At the tip of a robot's racket arm, this part joins a carbon boom to the actuator that tilts the wrist. Low mass matters. Sizes in mm; along the tilt axis, zero is the boom's centre plane and positive is toward the wrist.

- Boom: 50 high, 30 wide, wall 2; it ends 55 from the tilt axis. An M4 cross bolt enters 40 inside its end, 14 above centre.
- Actuator: 62 diameter, from -57 to 28; six M3 threads on a 53 circle in its front face; a 38 output turns in front of it.
- The wrist's bracket turns at 37.
- Tilt stop: a 6 mm hardened pin, 24 long, stands out 12 toward the wrist, 40 from the axis on the boom's side.
- A 6 mm lead inside the boom must come out beneath it.
- Peak torque 30 N m, also against the stop.
- 40 a year.

Mass at the arm's tip is costly, so I mill this from 7075-T6 block, from both sides, and keep the barrel's walls near 5 mm.

A 72 mm barrel encloses the front half of the actuator. Its 5 mm end wall takes the six M3 screws: 30/(0.0265 x 6) = 190 N each, held by friction. A 42 mm opening there clears the output, and the wall ends 4 mm short of the turning bracket.

Toward the boom a tenon of 45.8 x 25.8 mm slides 60 mm into the tube. The 0.1 mm gap all round is for glue, and the tapped cross hole adds a bolt.

The lead would be trapped by a solid tenon, so a 9 mm channel is cut into its side. It turns down on a 20 mm radius and lets the lead out below.

Solid apart from this channel, the tenon alone would weigh 183 g, too much for the arm's tip. So it has a pocket of 50 x 35 mm, 11 deep, centred in its face toward the wrist. That saves 53 g and leaves 5 mm walls, also over the channel, 15 mm of thread for the cross bolt and three quarters of the glue area. The neck stays solid apart from the channel: it is only 19 mm long, and the stop pin's boss stands on it.

Driven against the stop, the actuator presses 30/0.04 = 750 N on the pin. A 16 mm boss on the barrel holds it, pressed into a reamed hole 12.5 mm deep.

The part in build123d (millimetres):

```python
"""Wrist seat. z runs along the tilt axis toward the wrist; the boom's centre plane, the brief's zero, is z = -15. The boom lies toward -x, and y is up."""

import math
from build123d import *

BOOM_L, BOOM_X = 660, -15  # between the axes at the boom's two ends; the boom's centre plane, along z
CLEAR = {2.5: 2.9, 3: 3.4, 4: 4.5, 5: 5.5, 6: 6.6, 8: 9}
PEG_D = 6
PEG_HOLE = 5.97
BOOM, BOOM_WALL, BOND = (30, 50), 2, 0.1
BOOM_TO = BOOM_L - 55
BOOM_LEFT = BOOM_X - BOOM[0] / 2
TENON, TENON_SIZE, CROSS_BOLT, CROSS_BOLT_Y = 60, [size - 2 * (BOOM_WALL + BOND) for size in BOOM], 40, 14
CHANNEL_W, CHANNEL_X, CHANNEL_R, CHANNEL_BACK = 9, -18, 20, 8  # cable way through the end fittings
POCKET, POCKET_CORNER = (50, 35, 11), 6  # lightens the tenon: along the boom, height, depth
J3_D, J3_X, J3_PCD, J3_OUT = 62, (-72, 13), 53, (38, 10, 27)  # output: diameter, height, bolt circle
SEAT_D, SEAT_WALL = 72, 5
TILT_PEG_R = 40
DOWN = (Align.CENTER, Align.CENTER, Align.MAX)
CUT = Mode.SUBTRACT


def polar(r, degrees):
    return r * math.cos(math.radians(degrees)), r * math.sin(math.radians(degrees))


def bolt_circle(pcd, count, z=0, first=None, down=False):
    """Places on a bolt circle, half a pitch off the x axis; their z points out of the face."""
    first = 180 / count if first is None else first
    return [Pos(*polar(pcd / 2, first + 360 * k / count), z) * Rot(180 * down, 0, 0) for k in range(count)]


def drill(places, d, depth):
    with Locations(*places):
        Cylinder(d / 2, depth, align=DOWN, mode=CUT)


def keyhole(radius, width, length, plane, corner=3):
    """A round end at the origin with a straight arm along +x."""
    with BuildSketch(plane) as sketch:
        Circle(radius)
        Rectangle(length, width, align=(Align.MIN, Align.CENTER))
        if width < 2 * radius:
            fillet(sketch.vertices().filter_by_position(Axis.X, 1, radius - 0.01), 8)
        if corner:
            fillet(sketch.vertices().group_by(Axis.X)[-1], corner)
    return sketch.sketch


def tenon(way, neck):
    """Tenon of a boom fitting whose neck points along way, with the cable's channel and the cross bolt's hole."""
    bend = way * (neck - CHANNEL_BACK)
    with BuildSketch(Plane.XY.offset(BOOM_X)) as plan:
        with Locations((way * (neck + TENON / 2), 0)):
            Rectangle(TENON, TENON_SIZE[1])
        chamfer(plan.vertices().group_by(Axis.X)[-1 if way > 0 else 0], 1.5)
    extrude(plan.sketch, amount=TENON_SIZE[0] / 2, both=True)
    with BuildSketch(Plane.XY.offset(BOOM_LEFT)) as channel:
        with BuildLine():
            Line((way * (neck + TENON + 5), 0), (bend + way * CHANNEL_R, 0))
            RadiusArc((bend + way * CHANNEL_R, 0), (bend, -CHANNEL_R), -way * CHANNEL_R)
            Line((bend, -CHANNEL_R), (bend, -BOOM[1]))
        trace(line_width=CHANNEL_W)
    extrude(channel.sketch, amount=CHANNEL_X - BOOM_LEFT, dir=(0, 0, 1), mode=CUT)
    drill([Pos(way * (neck + CROSS_BOLT), CROSS_BOLT_Y, 0)], 4, BOOM[0])  # tapped through


front = J3_X[1] + SEAT_WALL
with BuildPart() as seat:
    extrude(keyhole(SEAT_D / 2, TENON_SIZE[1], BOOM_L - BOOM_TO, Plane((0, 0, BOOM_LEFT), x_dir=(-1, 0, 0), z_dir=(0, 0, 1)), corner=0), amount=BOOM[0])
    with BuildSketch(Plane.XY.offset(BOOM_LEFT)) as barrel:
        Circle(SEAT_D / 2)
        with Locations((-TILT_PEG_R, 0)):
            Circle(PEG_D + 2)  # boss of the stop peg
        fillet([v for v in barrel.vertices() if abs(v.Y) > 1], 8)
    extrude(amount=front - BOOM_LEFT)
    drill([Pos(-TILT_PEG_R, 0, front)], PEG_HOLE, 12.5)  # reamed
    drill([Pos(-TILT_PEG_R, 0, front)], PEG_D - 0.25, 13.6)
    tenon(-1, BOOM_L - BOOM_TO)
    with BuildSketch(Plane.XY.offset(BOOM_X + TENON_SIZE[0] / 2)):  # the tenon's face toward the wrist
        with Locations((BOOM_TO - BOOM_L - TENON / 2, 0)):
            RectangleRounded(*POCKET[:2], POCKET_CORNER)
    extrude(amount=-POCKET[2], mode=CUT)
    drill([Pos(0, 0, J3_X[1])], J3_D + 0.1, J3_X[1] - BOOM_LEFT)
    drill([Pos(0, 0, front)], J3_OUT[0] + 4, SEAT_WALL)
    drill(bolt_circle(J3_PCD, 6, front), CLEAR[3], SEAT_WALL)

result = seat.part
```
